A tractor's front axle beam rocks ±10° about one fixed, level pin held in two frame plates, each 25 mm thick with a 60 mm bore. From the front plate's front face, the plates lie at 0 to 25 and 196 to 221 mm, and the barrels of the beam's two bronze bushes, bored 60 mm, at 30.5 to 80.5 and 140.5 to 190.5 mm, with 5.1 mm flanges toward the plates; grease must reach the space between them from the front. The front plate has three M12 threads on a 92 mm circle, and the pin goes in through a 140 mm opening further forward. The beam loads it with up to 59 kN. Its two driven wheels, with 7.6 kN m each at their peak and axles 650 mm above the ground, also pitch the beam with up to 16.4 kN m about the pin, 700 mm up, and nothing else resists that. Five are made a year.

The pin must neither turn nor wander, so it has a head that screws to the front plate. It is turned from 42CrMo4: a 59.92 mm body, 224 mm long, that ends 3 mm past the rear plate, and a head 118 mm across and 12 mm thick, which passes the 140 mm opening.

Each bush takes 29.5 kN of the beam's load at the middle of its barrel, 43 mm from the middle of its plate. That is 1.27 kN m. The pitching moment loads the plates, whose middles are 196 mm apart, with 84 kN each, up on one and down on the other, and adds 3.6 kN m at the bushes. Together that is 4.9 kN m on 21,100 mm³, or 230 MPa. Quenched and tempered 42CrMo4, in a bar thick enough for the head, yields at 550 MPa, 2.4 times as much. At the cross hole the pin bears 122 MPa, and three times that at the hole's edge is still below yield. The 0.08 mm of play lets the pin be pushed through both plates by hand.

Grease enters at a nipple in the head, in front of the plate. A 9 mm bore leads it back to a 5 mm cross hole 90.5 mm behind the plate's face. That is 10 mm inside the space between the bushes, which fills and feeds both.

CAD program (CadQuery, mm):

```python
"""Swing pin. z = 0 is the front plate's front face and z runs forward, so what lies behind that face has a negative z."""

import cadquery as cq

CLEAR = {3: 3.4, 6: 6.6, 8: 9, 10: 11, 12: 13.5, 16: 17.5, 20: 22}
SWING_PIN = 60
END_T = 25
HANGER_Y = 85.5

shank = (
    cq.Workplane("XY")
    .circle((SWING_PIN - 0.08) / 2)
    .extrude(-2 * (HANGER_Y + END_T) - 3)
    .faces("<Z")
    .edges()
    .chamfer(1)
)
flange = cq.Workplane("XY").circle(118 / 2).extrude(12).edges("%CIRCLE").chamfer(1)

cross_hole = (
    cq.Workplane("YZ", origin=(0, 0, 20 - HANGER_Y - END_T))
    .circle(5 / 2)
    .extrude(SWING_PIN / 2, both=True)
)

pin = (
    shank.union(flange)
    .faces(">Z")
    .workplane(origin=(0, 0, 12))
    .polarArray(92 / 2, 90, 360, 3)
    .hole(CLEAR[12])
    # grease, from a nipple to the room between the bushes
    .faces(">Z")
    .workplane(origin=(0, 0, 12))
    .hole(10, 10)
    .faces(">Z")
    .workplane(origin=(0, 0, 12))
    .hole(9, HANGER_Y + END_T)
    .cut(cross_hole)
)

result = pin
```
